This is the left side member of a spraying drone's centre frame, joining a front and a rear casting. Measure from mid-length, plus toward the rear casting, and up from the underside. Each casting has a saddle 30.4 mm wide, the end stops are 538 mm apart, and at each end four M5 screws come from below, 204 and 256 mm from the middle and 12 mm apart across. The inner face carries two load cells (M3 pairs around -106, 51 high and +46, 24 high, with each cell's lead entering the beam between its screws by a 6 mm hole), a battery rail (M4 at 182, 11 high and 186, 37 high) and an M5 tank stop at -27, 55 high. Two M4 screws at 190 and 226 hold a battery guide on top, an M6 antenna hangs below at 120, and arm clips screw to the outer face near ±130. Rotor thrust bends the beam by up to 340 N m. Leads run inside it from end to end. It lives in rain and pesticide; we need 40,000 a year.

Everything here is one constant section with holes, and the leads want a hollow, so I extrude a box in 6063-T6, saw it to 536 mm, then drill, tap and paint it. It is 30 wide to fill the saddles and 68 high.

The walls are 3 mm, the floor 6 and the top 5, because the threads are cut straight into them. The floor gives an M5 more than seven turns and the top gives an M4 seven, so there are no inserts or nuts to lose inside. An M3 gets six turns in a side wall.

The section has 415,000 mm⁴, so 340 N m gives 340,000 × 35 / 415,000 = 29 MPa at the top face, before the holes' own concentration. Stiffness and thread depth set the walls, not strength. The tank stop is threaded through both side walls, which keeps a long screw from tilting.

The model, in CadQuery:

```python
"""Left beam: y runs from mid-length toward the rear casting, and z = 0 lies 40 above the underside."""

from math import cos, hypot, radians, sin, tan
import cadquery as cq

FRONT = -1
REAR = 1
ENDS = (FRONT, REAR)
DRAFT = 1.5
LEAN = tan(radians(DRAFT))
FRAME_PITCH = 10
FRAME_Y, FRAME_Z = 23, 533
BEAM_IN, BEAM_OUT, BEAM_LOW, BEAM_TOP, BEAM_END = 131, 161, -40, 28, 268
HINGE_Y, HINGE_BACK = 291, 9
HINGE_IN = {FRONT: -1.5, REAR: 6}
STOWED = 84.5  # a folded arm's angle from the cross axis
TUBE_Y = 12


def pair(x, y):
    return [(x, y), (-x, y)]


def turned(y, z, angle):
    """The point (y, z) turned about the x axis."""
    c, s = cos(radians(angle)), sin(radians(angle))
    return y * c - z * s, y * s + z * c


def in_beam(y, z):
    """A point of the level drone in the pitched beam's own y and z."""
    return turned(y - FRAME_Y, z - FRAME_Z, -FRAME_PITCH)


TANK_SEAM = -6
TANK_SHOULDER = 578
CELL_Y = (-82, 70)
SEAT_T = 3
LIFT_STOP = (TANK_SEAM, 543)  # a screw in each beam stands free in the hole of a fin welded to the tank, and holds the tank down

BEAM_WALL, BEAM_FLANGE, BEAM_CORNER = 3, {"low": 6, "top": 5}, 2
BEAM_SCREWS = [(x, y) for x in (-6, 6) for y in (204, 256)]
GUIDE_SCREWS_Y, ANTENNA_Y = (190, 226), 120
CELL_SCREWS, CELL_LEAD = pair(9, -52), (0, -52)
RAIL_Y = 207
RAIL_SCREWS = (536, 562)
CLIP_ALONG, CLIP_SCREWS, CLIP_SHIFT = 155, pair(8, -47), {FRONT: 0, REAR: 1}  # a rear arm comes in aslant


def load_cell_spot(y, spot):
    """Level with its stud's top, under the tank's shoulder."""
    dy, dz = turned(-spot[0], spot[1] - SEAT_T, DRAFT if y > TANK_SEAM else -DRAFT)
    return in_beam(y + dy, TANK_SHOULDER + LEAN * abs(y - TANK_SEAM) + dz)


def clip_spots(end):
    """On the beam, abreast of the folded arm."""
    c, s = cos(radians(STOWED)), sin(radians(STOWED))
    rise = sin(radians(HINGE_IN[end]))
    back = -FRAME_PITCH - HINGE_BACK
    y, z = turned(end * (TUBE_Y * c - CLIP_ALONG * s), (CLIP_ALONG * c + TUBE_Y * s) * rise, back)
    y += end * HINGE_Y
    along_y, along_z = turned(-end * s, c * rise, back)
    length = hypot(along_y, along_z)
    along_y, along_z = along_y / length, along_z / length
    return [
        (y - u * along_y + (v + CLIP_SHIFT[end]) * along_z, z - u * along_z - (v + CLIP_SHIFT[end]) * along_y)
        for u, v in CLIP_SCREWS
    ]


WIDTH, HEIGHT = BEAM_OUT - BEAM_IN, BEAM_TOP - BEAM_LOW
HOLLOW_LOW, HOLLOW_TOP = BEAM_LOW + BEAM_FLANGE["low"], BEAM_TOP - BEAM_FLANGE["top"]

hollow = (
    cq.Workplane("XZ", origin=(0, 0, (HOLLOW_LOW + HOLLOW_TOP) / 2))
    .rect(WIDTH - 2 * BEAM_WALL, HOLLOW_TOP - HOLLOW_LOW)
    .extrude(BEAM_END, both=True)
    .edges("|Y")
    .fillet(BEAM_CORNER)
)
beam = (
    cq.Workplane("XZ", origin=(0, 0, (BEAM_LOW + BEAM_TOP) / 2))
    .rect(WIDTH, HEIGHT)
    .extrude(BEAM_END, both=True)
    .edges("|Y")
    .fillet(BEAM_CORNER)
    .cut(hollow)
)

underside = cq.Workplane("XY", origin=(0, 0, BEAM_LOW))
top = cq.Workplane("XY", origin=(0, 0, BEAM_TOP))
inner_face = cq.Workplane("YZ", origin=(-WIDTH / 2, 0, 0))
outer_face = cq.Workplane("YZ", origin=(WIDTH / 2, 0, 0))

under = [(x, end * y) for end in ENDS for x, y in BEAM_SCREWS]
cell_screws = [load_cell_spot(y, spot) for y in CELL_Y for spot in CELL_SCREWS]
cell_leads = [load_cell_spot(y, CELL_LEAD) for y in CELL_Y]
rail_screws = [in_beam(RAIL_Y, z) for z in RAIL_SCREWS]
clip_screws = [spot for end in ENDS for spot in clip_spots(end)]

beam = (
    beam
    .cut(underside.pushPoints(under).circle(5 / 2).extrude(8))
    .cut(underside.pushPoints([(0, ANTENNA_Y)]).circle(6 / 2).extrude(8.5))
    .cut(top.pushPoints([(0, y) for y in GUIDE_SCREWS_Y]).circle(4 / 2).extrude(-7.5))
    .cut(inner_face.pushPoints(cell_screws).circle(3 / 2).extrude(5.5))
    .cut(inner_face.pushPoints(cell_leads).circle(6 / 2).extrude(5))
    .cut(inner_face.pushPoints(rail_screws).circle(4 / 2).extrude(5))
    .cut(inner_face.pushPoints([in_beam(*LIFT_STOP)]).circle(5 / 2).extrude(WIDTH))
    .cut(outer_face.pushPoints(clip_screws).circle(3 / 2).extrude(-5.5))
)

result = beam
```
